This part guides a sliding pin in the sprung guide head of a rail inspection robot.

- Plate: 8 mm aluminium with a reamed 10 mm hole. Its outer face is the datum.
- Pin: a stainless shoulder screw, 5.96 mm in diameter, with a 10 mm head outside the plate. It slides 21 mm. At rest the underside of its head must stop 8 mm outside the datum.
- Inside the plate, a coil spring surrounds the pin and seats on the plate. The smallest spring is 11.9 mm inside.
- At full travel the moving carrier comes within 13 mm of the plate's inner face.
- Four pins share one carrier, so small errors in their spacing must not jam it.
- The spring holds the head against its stop with up to 17 N.
- Rain and track dust, seldom greased. 240 a year.

Bronze runs against a stainless pin with little grease and doesn't rust, and the part is round throughout, so I turn it from phosphor bronze.

A flange 13 mm across and 8 mm thick sits outside the plate. Its thickness sets the pin's rest position, and its face takes the 10 mm head.

The body is 10.04 mm in diameter, a press fit in the reamed hole, with a 0.5 mm lead-in. It passes through the plate and 11 mm beyond. That makes the bore 27 mm long, against 8 mm for the plate alone, so the pin tilts less. It still leaves 2 mm to the carrier at full travel, and the smallest spring clears the body by 0.9 mm all round.

The bore is 6.2 mm. Its 0.24 mm of play lets four pins run together.

The part in CadQuery (millimetres):

```python
"""Guide bush.

z runs inward from the flange's outer face, where the pin's head stops; the plate's outer face, the datum, is at z = 8.
"""

import cadquery as cq

LEAD_IN = 0.5
BUSH_D = 10
BUSH_L = 27
BUSH_FLANGE_D = 13
BUSH_FLANGE_T = 8
GUIDE_BOLT_D = 6

BUSH_BORE = GUIDE_BOLT_D + 0.2  # so that all four bolts run free
BUSH_GRIP = 0.04

result = (
    cq.Workplane("XY")
    .circle(BUSH_FLANGE_D / 2)
    .extrude(BUSH_FLANGE_T)
    .faces(">Z")
    .workplane()
    .circle((BUSH_D + BUSH_GRIP) / 2)
    .extrude(BUSH_L - BUSH_FLANGE_T)
    .faces(">Z")
    .edges()
    .chamfer(LEAD_IN)
    .faces(">Z")
    .workplane()
    .hole(BUSH_BORE)
)
```
